Four of these pull the two end covers of an air cylinder onto its barrel, so we need 80,000 a year. Take the middle of the cylinder as datum.

On each side a nut with an M6x1 thread reaches inwards to 49.5 mm. The customer's mounting screws enter the same nuts from outside and come in as far as 59.5 mm. They must never touch your part.

The axis runs 26.2 mm from the barrel's axis, and the barrel is 45 mm across. Tightening puts 4.2 kN into each piece; air at test pressure asks for 0.4 kN of that. The part is exposed to the air of a dusty packing hall.

The load is plain tension, so this is a straight piece of C45 wire, cut to length, with a thread rolled on each end and zinc plating against rust.

It is 114 mm long. Its ends lie at 57 mm, 2.5 mm short of the longest mounting screw, and 7.5 mm of thread sits in each nut. The thread is 10 mm long, so the nut can't run out of it while tightening.

Rolling raises the M6 thread from 5.3 mm wire, with nothing to turn off. That thinner shank also clears the barrel by 1 mm. On the thread's 20.1 mm² the preload is 4,200 / 20.1 = 209 MPa, modest for this steel.

CAD program (build123d, mm):

```python
"""Tie rod."""

from build123d import *

STROKE = 50
BODY_L = 93 + STROKE
MOUNT_DEPTH = 14.5  # room for the M6 mounting screws
TIE_D, TIE_THREAD = 5.3, 6  # the thread is rolled up from the wire
TIE_THREAD_L, TIE_L = 10, BODY_L - 2 * MOUNT_DEPTH

with BuildPart() as rod:
    Cylinder(TIE_D / 2, TIE_L)
    with Locations((0, 0, (TIE_L - TIE_THREAD_L) / 2), (0, 0, (TIE_THREAD_L - TIE_L) / 2)):
        Cylinder(TIE_THREAD / 2, TIE_THREAD_L)

result = rod.part
```
